- Covers a small camera that sits between the two plates of a robot's arm and looks toward its tip.
- Datum: the arm's pivot; x along the stowed arm, y up.
- Arm plates: inner faces 53.16 apart, with Ø4.5 holes at (242, −52) and (284, −66).
- Camera: 50.1 wide, x from 236 to 290, its lens barrel on to 297. Its top rises from −38 to −34, its underside lies between −70 and −72. It has M4 threads in both sides, in line with the plates' holes.
- The plates' upper edge falls to −54 beside the camera, so up to 20 of it stands exposed.
- Branches, stones and rain; the view must stay free.
- Yearly need: 30.

Between camera and plates there is 1.5 a side, which is room for a thin sheet and nothing else. So the hood is a channel of 1.52 mm 5052, open below, and its sides fill that gap. Four M4 screws then go through plate and hood into the camera, and the hood needs no fixings of its own.

It is laser cut and bent twice. The top lies at −29, its underside at least 3.4 above the camera, so a dent doesn't reach it at once. The sides come down to −74, past the camera's underside, and guard its flanks where the plates are too low.

Along the arm it runs from 224 to 298. That is 12 behind the camera and just 1 beyond the lens barrel: enough to take a knock first, too little to show in the picture. The holes are 4.5, as in the plates.

CAD program (FreeCAD, mm):

```python
"""Arm hood."""

import FreeCAD as App
import Part
from FreeCAD import Vector

T_THIN = 1.52
T_HULL = 1.9
T_STOUT = 2.28
T_ARM = 3.42
BEND_R = {T_THIN: 1.6, T_HULL: 2, T_STOUT: 2.5, T_ARM: 3.5}
CLEAR = {3: 3.4, 4: 4.5, 5: 5.5, 6: 6.6, 8: 9}
ARM_X = 30
ARM_IN = ARM_X - T_ARM
HOOD_FRONT, HOOD_REAR, HOOD_TOP, HOOD_LOW, HOOD_SCREWS = 224, 298, -29, -74, [(242, -52), (284, -66)]


def block(half, top, low, start, end, r):
    """A block of width 2 * half along Z, with its two long top edges rounded."""
    box = Part.makeBox(end - start, top - low, 2 * half, Vector(start, low, -half))
    edges = [e for e in box.Edges
             if abs(e.CenterOfMass.y - top) < 1e-4 and abs(abs(e.CenterOfMass.z) - half) < 1e-4]
    return box.makeFillet(r, edges)


def channel(top, low, start, end):
    """A channel that fills the width between the arm plates, open downward."""
    r = BEND_R[T_THIN]
    outer = block(ARM_IN, top, low, start, end, r + T_THIN)
    inner = block(ARM_IN - T_THIN, top - T_THIN, low, start, end, r)
    return outer.cut(inner)


def rods(spots, d, start, end):
    """Cylinders at spots of the XY plane, from start to end along its normal."""
    return [Part.makeCylinder(d / 2, end - start, Vector(x, y, start)) for x, y in spots]


hood = channel(HOOD_TOP, HOOD_LOW, HOOD_FRONT, HOOD_REAR)
hood = hood.cut(rods(HOOD_SCREWS, CLEAR[4], -500, 500))

result = hood.removeSplitter()
Part.show(result)
```
